The lifting arm of a welding positioner has two side plates. This one is on the side away from the chain. Datum: the arm's pivot; x toward the tip, z up.

- Bearing housings of 106 mm are welded in at (0, 0) and (1,040, 0).
- An 80 mm square tube at (125, 40) and a 150 x 40 mm beam at (540, 66) butt against the inner face.
- Four M12 bolts hold the tilt drive: a 90 x 164 mm rectangle centred at (672, -54), turned 8.4°.
- The plate must screen the tilt motor, which reaches z = -264 near x = 245.
- Sheet covers close top and belly with M6 screws into the plate's edge.
- Inside it carries limit switches (M4), cable clips and a current lug (M6) and bonding leads (M8). The outside stays smooth there.
- Load: 10 kN at the tip bearing and 1.5 kNm at the drive's bolts; the beam pushes up.
- 40 a year.

Strength does not settle the thickness. Over the beam the plate is about 339 mm deep; 10 kN x 500 mm plus 1.5 kNm gives 6.5 kNm, and on 20 mm of S355 that is 17 MPa. The threads settle it. The deepest blind hole, M6 with 13 mm of thread, needs 17.5 mm with its drill point, so 20 mm keeps the outside closed. The covers' M6 threads sit in the middle of the edge with 7 mm of steel on each side.

The outline follows the contents. Radii of 80 and 100 mm surround the housings and a straight top joins them. The belly drops to z = -285 to hide the motor, then rises to the tip. Straight edges let the covers stay flat.

Laser cutting suits such a profile. The housings' holes are 106.4 mm, to let them in for welding. Bolt holes of 13.5 mm and all threads are drilled afterwards, while the plate is still by itself.

The part in OpenSCAD (millimetres):

```openscad
// Far cheek, drawn flat: the brief's z is y here, and the thickness runs up z from the outer face at z = 0.

$fn = 96;
eps = 0.1;

ARM_LENGTH = 1040;
TILT_MOST = 140;
SIDES = [-1, 1];  // near, far
PITCH = [[4, 0.7], [6, 1], [8, 1.25]];
CLEAR = 13.5;  // M12
CHEEK_T = 20;
ROOT_R = 80;
TIP_R = 100;
HEEL_Z = -255;
HEEL_R = 60;
KEEL = [327, -285];
KNEE = [672, -226];
TOP_SCREWS = [60, 360, 660];
BELLY_SCREWS = [55, 325];
EDGE_THREAD = 12;
LUG_ALONG = 241;
LUG_MOUNTS = [for (s = SIDES) [s * 18, 16]];
LUG_THREAD = 13;
CLIPS = [[370, -10], [845, 0]];
CLIP_REACH = 15;
ARM_BONDS = [[325, -245], [365, -245]];
BOND_THREAD = 11;
HOUSING_D = 106;
WELD_PLAY = 0.4;
CHAIN_ANGLE = 8.4;
CRADLE_BOLTS = [for (x = [-327, -417], s = SIDES) [x, s * 82]];
SWITCH_R = 84;
SWITCH_HOLES = 13;
SWITCH_THREAD = 11;
FLAG_ANGLE = 265;
FLAG_H = 16;
FLAG_LEAD = asin(FLAG_H / 2 / SWITCH_R);  // a switch trips when the flag's edge reaches its middle
SWITCH_ANGLES = [FLAG_ANGLE + FLAG_LEAD, FLAG_ANGLE - TILT_MOST - FLAG_LEAD];

TOP_ANGLE = asin((TIP_R - ROOT_R) / ARM_LENGTH);
BELLY_ANGLE = atan2(KNEE[1] - KEEL[1], KNEE[0] - KEEL[0]);
HEEL_ANGLE = atan2(KEEL[1] - HEEL_Z, KEEL[0] + ROOT_R);
EDGE_MIDDLE = CHEEK_T / 2;

function point_length(d) = d / 2 / tan(59);

// Depth of a blind tapping hole's full diameter.
function core_depth(d, thread) = thread + 3 * lookup(d, PITCH);

// A blind metric thread down -z.
module tapped_hole(d, thread) {
    core = d - lookup(d, PITCH);
    depth = core_depth(d, thread);
    rotate_extrude()
        polygon([
            [0, eps], [d / 2, eps], [d / 2, -thread], [core / 2, -thread],
            [core / 2, -depth], [0, -depth - point_length(core)]
        ]);
}

module cheek_outline() {
    $fn = 360;
    difference() {
        hull() {
            circle(ROOT_R);
            translate([ARM_LENGTH, 0]) circle(TIP_R);
            translate([HEEL_R - ROOT_R, HEEL_Z + HEEL_R * tan(HEEL_ANGLE) + HEEL_R / cos(HEEL_ANGLE)])
                circle(HEEL_R);
            polygon([[0, 0], KEEL, KNEE]);
        }
        for (x = [0, ARM_LENGTH])
            translate([x, 0]) circle(d = HOUSING_D + WELD_PLAY);
    }
}

// Where the covers' screws enter the cheek's edge.
module edge_holes() {
    rotate(TOP_ANGLE)
        for (x = TOP_SCREWS)
            translate([x, ROOT_R, EDGE_MIDDLE])
                rotate([-90, 0, 0]) tapped_hole(6, EDGE_THREAD);
    translate(KEEL) rotate(BELLY_ANGLE)
        for (x = BELLY_SCREWS)
            translate([x, 0, EDGE_MIDDLE])
                rotate([90, 0, 0]) tapped_hole(6, EDGE_THREAD);
}

// Threads in the far cheek's inner face.
module far_threads() {
    translate([0, 0, CHEEK_T]) {
        for (angle = SWITCH_ANGLES, s = SIDES)
            translate([ARM_LENGTH, 0]) rotate(angle)
                translate([SWITCH_R, s * SWITCH_HOLES]) tapped_hole(4, SWITCH_THREAD);
        for (at = CLIPS)
            translate([at[0], at[1] + CLIP_REACH]) tapped_hole(6, EDGE_THREAD);
        for (at = ARM_BONDS)
            translate(at) tapped_hole(8, BOND_THREAD);
        translate(KEEL) rotate(BELLY_ANGLE)
            for (mount = LUG_MOUNTS)
                translate([LUG_ALONG + mount[0], mount[1]]) tapped_hole(6, LUG_THREAD);
    }
}

difference() {
    linear_extrude(CHEEK_T) cheek_outline();
    translate([ARM_LENGTH, 0, -eps]) rotate(CHAIN_ANGLE)
        for (at = CRADLE_BOLTS)
            translate(at) cylinder(d = CLEAR, h = CHEEK_T + 2 * eps);
    edge_holes();
    far_threads();
}
```
